- A roof over the switch panel at the front of an outdoor machine. It keeps rain and spilt spray liquid off the switches.
- It can be carried by a hoop of 20 mm steel tube: two upright legs at 300 mm each side of the centre line, which lean forward by 48° from the vertical for 127 mm, to a crossbar. The hoop's corners there have a 40 mm radius on the tube's axis.
- Datum: the point where the straight axes of a leg's upright and leaning parts would meet. The tube's bend there has a 40 mm radius on its axis too.
- The panel lies 17 mm below the datum. A key 53 mm in front of it, with a bow 18 mm wide, must be free to rise to 38 mm above it.
- A tank stands 20 mm behind the legs' axes, and 21 mm from the crossbar's axis.
- No load but a leaning hand.
- 300 a year.

Under the hoop a sheet would take room from the key, so it goes on the hoop's back. Its underside is then about 53 mm above the datum over the bow's rear edge, which leaves 15 mm to spare.

I use 2 mm S235, cut by laser, folded once and welded to the tube. Tube and sheet reach 12 mm from the hoop's axis, inside the 20 and 21 mm that the tank allows.

The roof slopes down to the rear, so water runs away from the operator. A 45 mm skirt behind the fold leads it to about 24 mm below the panel's level.

The sheet is 600 mm wide, from one leg's axis to the other. Its front corners have the hoop's own 40 mm radius, so the edge follows the tube round them and no sharp corner sticks out.

The part in OpenSCAD (millimetres):

```openscad
// Nose plate.
//
// Lies on the hoop's back under the tank's nose, and roofs the switches high enough for the key to be drawn.
//
// Drawn from the datum's height, midway between the legs: x runs up along the hoop's leaning part, and z square to it, up and to the rear.

$fn = 96;

DECK_X = [-696, 668];
HOOP_D = 20;
HOOP_Y = 300;
HOOP_Z = [290, 615];
HOOP_NOSE = [-800, 700];
HOOP_BEND = 40;
NOSE_PLATE_T = 2;
NOSE_SKIRT = 45;
HOOP_X = DECK_X[0] - HOOP_D / 2;
NOSE_WAY = [HOOP_NOSE[0] - HOOP_X, HOOP_NOSE[1] - HOOP_Z[1]];
eps = 0.1;

r = HOOP_D / 2;
end = norm(NOSE_WAY);
lean = atan2(abs(NOSE_WAY[0]), NOSE_WAY[1]);
knee = [-r * tan(lean / 2), r];
foot = knee - polar(NOSE_SKIRT, lean);

function polar(r, angle) = r * [cos(angle), sin(angle)];

function arc(centre, r, from, to, steps = 24) =
    [for (i = [0:steps]) centre + polar(r, from + (to - from) * i / steps)];

// The section of the bent sheet: the skirt, the bend and the flat, with the metal above the hoop.
module folded(thickness, radius) {
    centre = knee + [radius * tan(lean / 2), -radius];
    polygon(concat(
        [foot],
        arc(centre, radius, 90 + lean, 90),
        [[end + eps, r], [end + eps, r + thickness]],
        arc(centre, radius + thickness, 90, 90 + lean),
        [foot + polar(thickness, 90 + lean)]
    ));
}

// The plate seen from above, rounded at its upper corners.
module plan() {
    back = foot[0] - 2 * NOSE_PLATE_T;
    hull() {
        translate([back, -HOOP_Y])
            square([1, 2 * HOOP_Y]);
        for (side = [-1, 1])
            translate([end - HOOP_BEND, side * (HOOP_Y - HOOP_BEND)])
                circle(HOOP_BEND);
    }
}

module nose_plate() {
    intersection() {
        rotate([90, 0, 0])
            linear_extrude(2 * (HOOP_Y + eps), center = true)
                folded(NOSE_PLATE_T, NOSE_PLATE_T);
        linear_extrude(2 * NOSE_SKIRT, center = true)
            plan();
    }
}

nose_plate();
```
